Wet fingers hold this central body of a pencil-like tool for moving bee larvae; 300,000 a year, washed in warm water and alcohol. Along the axis from its front shoulder (0), a 6 mm cap stops at 0, with ribs on a 4.42 mm circle and two pads 4.25 mm apart, 1.7 mm forward; 3.5 mm forward is the stop for the 3 mm wide blade of a 2 mm rod that strokes 6 mm forward, with a flat 0.6 mm above the axis and a key 0.8 mm wide, 1.5 mm deep and 10 mm long, and there a replaceable strip, 2.6 x 0.5 mm, emerges 0.7 mm above the axis, leaning 2.5° inward, its 5 mm root narrowing to 2.27 x 0.28 mm. At 44 mm a 6 mm tube seats, bore 4.4 x 4.5 mm, with 0.1 mm beads at 45.1, 46 and 46.9, bringing 10 N; a 3.4 mm spring presses at 47.9 with 1.9 N.

The body has to guide, hold and stop everything else, so I make it one PP moulding, parted along the axis, with a core pin from each end. The front 14 mm of bore is parallel at 2.15 mm, because draft there would let the rod wander; behind it the bore widens to 2.8 mm at the spring's recess. A 0.9 mm keyway keeps the rod from turning.

The strip's slot is a wedge 6 mm deep and 0.05 mm tighter than the root. It holds by friction and lets the strip be pulled out. It opens into the bore through a 1.6 mm neck, so the pin needs no loose fin of steel. The wall beside it is only about 0.4 mm.

The rear spigot is 4.5 mm, for 0.1 mm of press, with three grooves for the beads. The front one is 4.4 mm, with a groove 0.1 mm deep set 0.2 mm behind the cap's pads to draw the cap home. Round dots 0.25 mm high give wet fingers a hold. The mould parts level with the strip, between two rows. Fully round dots would leave a 0.18 mm undercut at the four rows 15° from the parting plane, and the steel would shave them. So each dot in these four rows runs straight from its widest point to the parting plane, along the mould's draw; the next rows' 0.04 mm comes free as the PP shrinks.

The model, in FreeCAD:

```python
"""Grip."""

from math import radians, tan
import FreeCAD as App
import Part
from FreeCAD import Vector

BARREL_D = 6
DRAFT_ANGLE = 0.5
DRAFT = tan(radians(DRAFT_ANGLE))
PRESS = 0.1  # interference of the rear spigot's fit as seated; the tongue's slot takes half
PLAY, KEY_PLAY = 0.15, 0.1  # of the rod in its guide and of its key in the keyway
LEAD_IN = 0.2  # chamfers and root radii at the fits
BEAD_H = 0.3
GRIP_L = 44
FRONT_SPIGOT_D, FRONT_SPIGOT_L = 4.4, 3.5
REAR_SPIGOT_D, REAR_SPIGOT_L = 4.5, 4.5
REAR_CONE_L, REAR_END_D = 1, 4.2  # the cone ends wide, to leave a rim round the spring's recess
RINGS, RING_AT, RING_PITCH = 3, 2, 0.9  # grooves that the housing's beads snap into
RING_L, RING_DEPTH = 0.7, 0.15
DOT_D, DOT_H = 0.8, 0.25
DOT_R = (DOT_D**2 / 4 + DOT_H**2) / (2 * DOT_H)  # each dot is the cap of a ball
DOT_CIRCLE_R = BARREL_D / 2 + DOT_H - DOT_R
DOT_ROWS, DOTS_IN_ROW, DOT_PITCH = 12, 16, 2.6
DOT_TURN = 180 / DOT_ROWS  # the first row, from the level
GUIDE_L = 14  # front part of the bore, parallel so that the blade stays square
SLOT_L, SLOT_W = 6, 2.2  # the tongue's slot and its width at the floor
NECK_W = 1.6  # opening between the bore and the tongue's slot
CUP_L = 0.6  # recess that centres the spring
TONGUE_L, TONGUE_T = 25, 0.5
TONGUE_Z, TONGUE_LEAN = 0.7, 2.5  # its underside at the spigot's face; degrees toward the axis
TONGUE_W = 2.6
ROOT_L = 5  # self-locking wedge, which draws tight short of the slot's floor and pulls out for renewal
LEAN = tan(radians(TONGUE_LEAN))
ROD_D = 2
KEY_W, KEY_H, KEY_L = 0.8, 1.5, 10  # rib that keeps the blade square to the tongue
SPRING_D = 3.4
SPRING_PLAY = 0.1  # in the grip's recess
SEAT_D = SPRING_D + SPRING_PLAY
DETENT_AT = 1.7
DETENT_L = 2.4
DETENT_DEPTH, DETENT_DRAW = 0.1, 0.2  # groove in the spigot for the cap's two pads, set back to draw the cap home
GRIP_FRONT, GRIP_REAR = -FRONT_SPIGOT_L, GRIP_L + REAR_SPIGOT_L
SPRING_X = GRIP_REAR - CUP_L
ORIGIN, X_AXIS, Z_AXIS = Vector(0, 0, 0), Vector(1, 0, 0), Vector(0, 0, 1)


def tongue_outline(root=ROOT_L):
    """The blank's corners, round from the tip along one edge and back along the other."""
    edge = [(-TONGUE_L, TONGUE_W / 2), (0, TONGUE_W / 2), (root, (TONGUE_W - (TONGUE_W - SLOT_W) * root / SLOT_L) / 2)]
    return [(x, -y) for x, y in edge] + edge[::-1]


def polyline(points):
    return Part.makePolygon([Vector(x, y, 0) for x, y in points])


def turned(wire):
    return Part.Face(wire).revolve(ORIGIN, X_AXIS, 360)


def groove(x, y, length):
    ellipse = Part.Ellipse(Vector(x, y, 0), length / 2, BEAD_H)
    return turned(Part.Wire([ellipse.toShape()]))


r, front, rear = BARREL_D / 2, FRONT_SPIGOT_D / 2, REAR_SPIGOT_D / 2
profile = (
    polyline([(GRIP_FRONT, 0), (GRIP_FRONT, front - LEAD_IN)]).Edges
    + [Part.makeCircle(LEAD_IN, Vector(GRIP_FRONT + LEAD_IN, front - LEAD_IN, 0), Z_AXIS, 90, 180)]
    + polyline([(GRIP_FRONT + LEAD_IN, front), (-LEAD_IN, front)]).Edges
    + [Part.makeCircle(LEAD_IN, Vector(-LEAD_IN, front + LEAD_IN, 0), Z_AXIS, 270, 360)]
    + polyline([(0, front + LEAD_IN), (0, r), (GRIP_L, r), (GRIP_L, rear + LEAD_IN)]).Edges
    + [Part.makeCircle(LEAD_IN, Vector(GRIP_L + LEAD_IN, rear + LEAD_IN, 0), Z_AXIS, 180, 270)]
    + polyline([
        (GRIP_L + LEAD_IN, rear), (GRIP_REAR - REAR_CONE_L, rear), (GRIP_REAR, REAR_END_D / 2),
        (GRIP_REAR, 0), (GRIP_FRONT, 0),
    ]).Edges
)
grip = turned(Part.Wire(profile))
rings = [
    groove(GRIP_L + RING_AT + (i - (RINGS - 1) / 2) * RING_PITCH, rear - RING_DEPTH + BEAD_H, RING_L)
    for i in range(RINGS)
]
detent = groove(DETENT_DRAW - DETENT_AT, front - DETENT_DEPTH + BEAD_H, DETENT_L)
for ring in rings:
    grip = grip.cut(ring)
grip = grip.cut(detent).rotated(ORIGIN, X_AXIS, 90)  # keeps the surface's seam off the parting plane, where dots end

# Bore: the rod's guide in front, wider toward the spring's recess
guide, cup, guide_end = (ROD_D + PLAY) / 2, SEAT_D / 2, GRIP_FRONT + GUIDE_L
bore = turned(polyline([
    (GRIP_FRONT, 0), (GRIP_REAR, 0), (GRIP_REAR, cup), (SPRING_X, cup),
    (SPRING_X, guide + (SPRING_X - guide_end) * DRAFT), (guide_end, guide), (GRIP_FRONT, guide),
    (GRIP_FRONT, 0),
]))
grip = grip.cut(bore)

# Keyway under the bore
keyway = Part.makeBox(
    KEY_L + 2 * LEAD_IN, KEY_W + KEY_PLAY, KEY_H + KEY_PLAY,
    Vector(GRIP_FRONT, -(KEY_W + KEY_PLAY) / 2, -(KEY_H + KEY_PLAY)),
)
grip = grip.cut(keyway)

# Wedge slot for the tongue: a level roof over two rising ledges
roof = TONGUE_Z + TONGUE_T - PRESS / 2
side_view = [(0, TONGUE_Z), (SLOT_L, TONGUE_Z + SLOT_L * LEAN), (SLOT_L, roof), (0, roof), (0, TONGUE_Z)]
wedge = Part.Face(
    Part.makePolygon([Vector(GRIP_FRONT + x, -TONGUE_W, z) for x, z in side_view])
).extrude(Vector(0, 2 * TONGUE_W, 0))
outline = [(GRIP_FRONT + x, y) for x, y in tongue_outline(SLOT_L)]
slot = Part.Face(polyline(outline + outline[:1])).extrude(Vector(0, 0, BARREL_D)).common(wedge)
neck = Part.makeBox(SLOT_L, NECK_W, roof, Vector(GRIP_FRONT, -NECK_W / 2, 0))
grip = grip.cut(slot.fuse(neck).removeSplitter())


def dot_row(dot, shift):
    """Copies of the dot along the barrel, shifted from its middle."""
    start = GRIP_L / 2 + shift - (DOTS_IN_ROW - 1) / 2 * DOT_PITCH
    return [dot.translated(Vector(start + i * DOT_PITCH, 0, 0)) for i in range(DOTS_IN_ROW)]


# Dots, each row half a pitch off its neighbours
dots = []
ball = Part.makeSphere(DOT_R).translated(Vector(0, DOT_CIRCLE_R, 0))
for k in range(DOT_ROWS):
    if k % (DOT_ROWS // 2) in (0, DOT_ROWS // 2 - 1):
        continue  # the four rows beside the parting plane follow below
    dot = ball.rotated(ORIGIN, X_AXIS, DOT_TURN + 360 * k / DOT_ROWS)
    dots += dot_row(dot, (-1) ** k * DOT_PITCH / 4)

# Beside the parting plane (z = 0) each dot runs straight from its widest point to that plane, so that the mould can open
slope = tan(radians(DOT_TURN))
dot_y = DOT_CIRCLE_R / (1 + slope**2) ** 0.5
dome = Part.makeSphere(DOT_R, Vector(0, 0, dot_y * slope), Z_AXIS, 0, 90, 360)
straight_dot = Part.makeCylinder(DOT_R, dot_y * slope).fuse(dome).Solids[0]
for side in (1, -1):
    dot = straight_dot.translated(Vector(0, side * dot_y, 0))
    dots += dot_row(dot, side * DOT_PITCH / 4)
    dots += dot_row(dot.rotated(ORIGIN, X_AXIS, 180), side * DOT_PITCH / 4)

result = grip.multiFuse(dots)
Part.show(result)
```
